A charging box for electric cars is read and set through a panel on its front. Datum: middle of the display window, x along the box, sizes in mm.

- It fills a recess 1.5 deep in a polycarbonate shell, flush with the shell's face. The recess has radius 37.15 about the datum. A waist of about radius 22 leads from (37,0) to (59,22), into a strip between y 21.85 and 37.15 that ends near x 179. Its end slopes in an outward arc of about radius 45 from (163,37) to (182,22), both corners rounded by about 3.
- A 26x33 window at the datum and a round-ended 59x2.2 light guide at (116.5,29.5) come through, flush. Their flanges, 2.5 wider all round, must not show.
- Touch electrodes lie under (28.5,±11.5). They sense a finger through 5 mm of plastic in all, of which the shell takes 2.5. The keys must be found by feel.
- A car tyre may press on it with 0.2 MPa.
- Outdoors, up to 40 °C; 20,000 a year.

The panel has to show two lit openings, mark two keys and give back the strength that its recess takes from the shell. It is 1.5 mm thick, so once bonded in, the front is 4 mm again instead of 2.5. In bending that lowers the stress under a tyre by (4/2.5)² = 2.6 times.

Injection-moulded polycarbonate matches the shell, so both expand alike over a length of some 216 mm. Black, opaque material hides the flanges of window and light guide.

The outline is 0.15 mm smaller than the recess all round, and the openings leave 0.1 mm a side round the panes.

The keys are raised by 1 mm, which a finger can find and which saves a printing step. Each is 13.5 x 5.5 mm at its foot with sloping sides. Panel and key together are 2.5 mm thick, which with the shell makes the 5 mm that the electrodes can sense through.

The model, in OpenSCAD:

```openscad
// Fascia. The origin is the middle of the box, so the middle of the window
// lies at x = -75; the panel's back is at z = 0 and its keys point to +z.

$fn = 180;

BOX_L = 250;
BOX_W = 100;
END_X = (BOX_L - BOX_W) / 2;
FASCIA_R = 37;
FASCIA_T = 1.5;
TAIL_Y = 22;
TAIL_END = 88;
TAIL_TIP = 107;
TAIL_R = 45;
TAIL_FILLET = 2.8;
WINDOW_AT = [-END_X, 0];
WINDOW = [26, 33];
WINDOW_R = 0.6;
SLOT_AT = [41.5, 29.5];
SLOT = [59, 2.2];
PLAY = 0.2;
KEYS = [[-46.5, 11.5], [-46.5, -11.5]];
KEY = [13.5, 5.5];
KEY_H = 1;
KEY_TAPER = 35;
eps = 0.01;

function arc(centre, r, from, to, steps) =
    [for (i = [0 : steps])
        let (a = from + (to - from) * i / steps)
        centre + r * [cos(a), sin(a)]];

module fascia_outline() {
    tip = [TAIL_TIP, TAIL_Y];
    end = [TAIL_END, FASCIA_R];
    chord = tip - end;
    centre = (tip + end) / 2
        + sqrt(pow(TAIL_R, 2) - pow(norm(chord) / 2, 2))
        * [chord.y, -chord.x] / norm(chord);
    from = tip - centre;
    to = end - centre;

    // Only the two corners of the tail are sharp enough to be rounded
    offset(r = TAIL_FILLET) offset(delta = -TAIL_FILLET)
        polygon(concat(
            arc([-END_X, 0], FASCIA_R, 90, 360, 135),
            // waist
            arc([FASCIA_R - END_X + TAIL_Y, 0], TAIL_Y, 180, 90, 45),
            arc(centre, TAIL_R, atan2(from.y, from.x), atan2(to.y, to.x), 24)
        ));
}

module rounded_rectangle(size, r) {
    offset(r = r)
        square([size.x - 2 * r, size.y - 2 * r], center = true);
}

module slot(size) {
    hull()
        for (side = [-1, 1])
            translate([side * (size.x - size.y) / 2, 0])
                circle(d = size.y);
}

// Tapered key, upright along y, rooted eps deep in the plate
module key() {
    hull()
        for (side = [-1, 1])
            translate([0, side * (KEY.x - KEY.y) / 2, -eps])
                cylinder(
                    h = KEY_H + eps,
                    r1 = KEY.y / 2 + eps * tan(KEY_TAPER),
                    r2 = KEY.y / 2 - KEY_H * tan(KEY_TAPER)
                );
}

module fascia() {
    linear_extrude(FASCIA_T)
        difference() {
            fascia_outline();
            translate(WINDOW_AT)
                rounded_rectangle(WINDOW + [PLAY, PLAY], WINDOW_R);
            translate(SLOT_AT)
                slot(SLOT + [PLAY, PLAY]);
        }
    for (at = KEYS)
        translate([at.x, at.y, FASCIA_T])
            key();
}

fascia();
```
